- A drone's motor has to lean 2° about the long axis of the arm it stands on. This part sets the lean outside the arm wall. A second copy inside gives the screw heads a face square to the screws.
- Wall between the two: flat carbon laminate, 0.8 mm thick. The tube's bore is 24.4 mm wide.
- Datum: the motor's axis. Four M3 screws on a 25 mm circle, at 45° to the arm, come from inside the arm.
- Screws are 10 mm long, and need at least 4 mm of thread in the motor's foot.
- Along the arm there is room for 15.4 mm toward the hub and 24 mm toward the tip. Inside the arm, the cap on its slanting tip leaves only 19 mm that way.
- Load: 13 N of thrust, the screws' clamp, vibration and motor heat.
- Eight go on each aircraft, which is within grams of its mass limit.
- 1,200 a year, used outdoors.

Two equal wedges, one turned over on each side of the wall, keep the motor's foot and the screw heads parallel. One shape therefore does both jobs.

A plastic wedge would creep under the clamp in the motor's heat, and the screws would slacken. I mill it from 6061-T6 and anodise it against the carbon. The motor's face, outline and holes come in one set-up, and the sloping face in a second on an angle plate.

The plan is 30 x 22.6 mm, which slides into the 24.4 mm bore. Thickness runs from 2.1 to 2.9 mm across the width, 2.5 mm in the middle. The stack under each screw is 2.5 + 0.8 + 2.5 = 5.8 mm, which leaves 4.2 mm of thread.

An 18 mm bore takes out 1.7 g, nearly 14 g over eight pieces. It leaves 1.9 mm of metal to the 3.2 mm screw holes.

The model, in build123d:

```python
"""Motor seat. A wedge. One lies under the motor, and one inside the arm gives the screw heads a square face."""

from math import radians, sqrt, tan
from build123d import *

CANT = 2
SEAT_L, SEAT_W, SEAT_T, SEAT_BORE, SEAT_HOLE = 30, 22.6, 2.5, 18, 3.2
MOTOR_PCD = 25  # four M3, the usual foot of a 4006 outrunner
MOTOR_HOLES = [(sx * MOTOR_PCD / sqrt(8), sy * MOTOR_PCD / sqrt(8)) for sx in (1, -1) for sy in (1, -1)]
Z = Vector(0, 0, 1)
CUT = Mode.SUBTRACT


def round_bar(places, d, length, way=Z, mode=Mode.ADD):
    """A boss, or with CUT a hole, from each place along a direction."""
    with Locations(*[Plane(origin=place, z_dir=way).location for place in places]):
        Cylinder(d / 2, length, align=(Align.CENTER, Align.CENTER, Align.MIN), mode=mode)


def outline(points, plane=Plane.XY, r=0):
    """A closed polygon as a sketch, its corners rounded by r."""
    with BuildSketch(plane) as sketch:
        with BuildLine():
            Polyline(points, close=True)
        make_face()
        if r:
            fillet(sketch.vertices(), r)
    return sketch.sketch


def oblong(length, width, r, z=0, x=0):
    with BuildSketch(Plane.XY.offset(z)) as sketch:
        with Locations((x, 0)):
            RectangleRounded(length, width, r)
    return sketch.sketch


rise = SEAT_W / 2 * tan(radians(CANT))
with BuildPart() as seat:
    extrude(oblong(SEAT_L, SEAT_W, 3), -2 * SEAT_T)
    extrude(outline([(-SEAT_W, -SEAT_T + 2 * rise), (SEAT_W, -SEAT_T - 2 * rise), (SEAT_W, -3 * SEAT_T), (-SEAT_W, -3 * SEAT_T)], Plane.YZ), SEAT_L, both=True, mode=CUT)
    round_bar([(0, 0, 0)], SEAT_BORE, 2 * SEAT_T, -Z, CUT)
    round_bar([(*p, 0) for p in MOTOR_HOLES], SEAT_HOLE, 2 * SEAT_T, -Z, CUT)

result = seat.part
```
